- Holds the folding push handle on a cleaning robot's head; the handle swings 0 to 120°.
- Datum: top of the steel spine, on the centre line under the hinge; x left, y aft, z up.
- Hinge: M8 bolt at z 27. Handle and friction washers are 77 mm wide and squeezed with 2.5 kN. The washers wear.
- At 120°, a sprung 10 mm bolt in the handle needs a seat on the left at y −11, z 46. A 10 mm stop pin crosses at y −28.8, z 36.9.
- Pushing puts up to 41 Nm on the hinge.
- M5 threads in the spine: x ±14, y −19; x ±41, y 115.
- Two cables drop through at y 37. Folded, a 16 mm knob sinks through at x 18, y 22.
- Room: up to z 3, 98 mm wide from y −35 to 127; above, 110 mm wide from y −41, up to z 58.
- 300 a year.

Two ears and a floor make a U, so I cut and fold it from 3 mm S355, zinc plate it, and ream the ears in line after folding. The inner faces stand 77 mm apart.

If the lock takes the whole 41 Nm at its 22 mm lever, it presses with 1.86 kN. On 10 × 3 mm of ear that is 62 MPa.

The ears must close in as the washers wear. The stop pin is therefore tight in the left ear only (9.96 mm) and free in the right (10.1 mm).

A tail 96 mm wide runs aft to the rear screws. The screw rows are then 134 mm apart, and each takes about 41/0.134 = 306 N. The ears' front edge steps forward only above the narrow opening at the foot. One slot, 43.5 × 45.5 mm, passes both the cables and the sinking knob.

CAD program (build123d, mm):

```python
"""Hinge bracket.

The origin is 215 mm aft of the brief's datum, so the hinge is at y -215 here; x and z are the same.
"""

import math
from build123d import *

HEIGHT = 650
SIDES = {"right": -1, "left": 1}
BOTH = tuple(SIDES.values())
UP = (0, 0, 1)
CLEAR = {3: 3.4, 4: 4.5, 5: 5.5, 6: 6.6, 8: 9}  # ISO 273 clearance holes
THIN, SHEET = 2, 3  # folded sheet, bent at a radius of its own thickness


def sin(degrees):
    return math.sin(math.radians(degrees))


def cos(degrees):
    return math.cos(math.radians(degrees))


def pairs(x, *ys):
    """Points on both sides of the centre line."""
    return [(s * x, y) for s in BOTH for y in ys]


FORMED_T = 3
CHANNEL_Z = 573
HINGE_Y, HINGE_Z = -215, 597
HANDLE_SWING = 120
STEM = (70, 30)
FRICTION_T = 1.5
SLEEVE_BORE = 8.1
EAR_X = STEM[0] / 2 + THIN + FRICTION_T
STOP_PIN_D = 10
STOP_PIN_LEVER = 23
STOP_PIN_HOLES = (10.1, 9.96)  # tight in the left ear only, so that the ears follow the washers' wear
STOP_PIN = (HINGE_Y - (STEM[1] + STOP_PIN_D) / 2 * sin(HANDLE_SWING) + STOP_PIN_LEVER * cos(HANDLE_SWING),
            HINGE_Z + (STEM[1] + STOP_PIN_D) / 2 * cos(HANDLE_SWING) + STOP_PIN_LEVER * sin(HANDLE_SWING))
LOCK_LEVER = 22
LOCK_BOLT_D = 10
LOCK_HOLE_D = LOCK_BOLT_D + 0.2
KNOB_X = 18
KNOB_HEAD = (16, 12)
LOCK_HOLE = (HINGE_Y + LOCK_LEVER * cos(HANDLE_SWING), HINGE_Z + LOCK_LEVER * sin(HANDLE_SWING))
HINGE_BRACKET_Y = (-249, -112, -91)  # front, end of the ears, end of the tail
HINGE_TAIL_W, EAR_FRONT, EAR_TOP = 96, -254, 626
HINGE_SCREWS = pairs(14, -234) + pairs(41, -100)
STEM_CABLE_Y = -178
HINGE_CABLE_SLOT = (30, 40)
SPINE_TOP = CHANNEL_Z - FORMED_T


def holes(points, diameter, plane=Plane.XY, depth=None):
    """Drills the part that is being built, square to a plane."""
    with Locations(*[plane.location * Pos(*p) for p in points]):
        Cylinder(diameter / 2, 2 * (depth or HEIGHT), mode=Mode.SUBTRACT)


def rounded(width, height, corner, plane=Plane.XY, centre=(0, 0)):
    with BuildSketch(plane) as sketch:
        with Locations(centre):
            RectangleRounded(width, height, corner)
    return sketch.sketch


def span(xs, ys, plane=Plane.XY):
    """A rectangle between two values on each axis."""
    with BuildSketch(plane) as sketch:
        with Locations((sum(xs) / 2, sum(ys) / 2)):
            Rectangle(abs(xs[1] - xs[0]), abs(ys[1] - ys[0]))
    return sketch.sketch


def folded(points, thickness, plane):
    """The section of folded sheet that lies on the left of a line of points."""
    near = [Vector(p) for p in points]
    lefts = [Vector(UP).cross(b - a).normalized() for a, b in zip(near, near[1:])]
    far = [p + (a + b) * (thickness / (1 + a.dot(b))) for p, a, b in zip(near, lefts[:1] + lefts, lefts + lefts[-1:])]
    with BuildSketch(plane) as sketch:
        Polygon(*near, *far[::-1], align=None)
        for k in range(1, len(near) - 1):
            inner, outer = (far[k], near[k]) if lefts[k - 1].cross(lefts[k]).Z > 0 else (near[k], far[k])
            fillet(sketch.vertices().sort_by_distance(inner)[0], thickness)
            fillet(sketch.vertices().sort_by_distance(outer)[0], 2 * thickness)
    return sketch.sketch


def hinge_slot():
    """The handle's cables pass it, and the lock's knob sinks into it when the handle is folded."""
    room = KNOB_HEAD[0] / 2 + 2.5
    right, left, front, rear = -HINGE_CABLE_SLOT[0] / 2, KNOB_X + room, HINGE_Y + LOCK_LEVER - room, STEM_CABLE_Y + HINGE_CABLE_SLOT[1] / 2
    return rounded(left - right, rear - front, 10, centre=((left + right) / 2, (front + rear) / 2))


front, ear_end, tail_end = HINGE_BRACKET_Y
x, height = EAR_X + SHEET, EAR_TOP - SPINE_TOP
with BuildPart() as bracket:
    extrude(folded([(-x, height), (-x, 0), (x, 0), (x, height)], SHEET, Plane.XZ.offset(-EAR_FRONT)), EAR_FRONT - ear_end)
    with BuildSketch(Plane.YZ) as ear:
        Polygon((front, 0), (ear_end, 0), (ear_end, 7 * SHEET), (HINGE_Y + LOCK_LEVER, height), (EAR_FRONT, height), (EAR_FRONT, 8 * SHEET), (front, 4 * SHEET), align=None)
        fillet(ear.vertices().filter_by_position(Axis.Y, 1, height + 1), 8)
    extrude(amount=x, both=True, mode=Mode.INTERSECT)
    extrude(span((SHEET - EAR_X + 1, EAR_X - SHEET - 1), (ear_end, tail_end)), SHEET)
    extrude(rounded(HINGE_TAIL_W, 18, 5, centre=(0, tail_end - 9)), SHEET)
    extrude(hinge_slot(), SHEET, mode=Mode.SUBTRACT)
    holes(HINGE_SCREWS, CLEAR[5])
    holes([(HINGE_Y, HINGE_Z - SPINE_TOP)], SLEEVE_BORE, Plane.YZ)
    holes([(LOCK_HOLE[0], LOCK_HOLE[1] - SPINE_TOP)], LOCK_HOLE_D, Plane.YZ.offset(EAR_X), 2 * SHEET)
    for s, size in zip(BOTH, STOP_PIN_HOLES):
        holes([(STOP_PIN[0], STOP_PIN[1] - SPINE_TOP)], size, Plane.YZ.offset(s * EAR_X), 2 * SHEET)

result = bracket.part
```
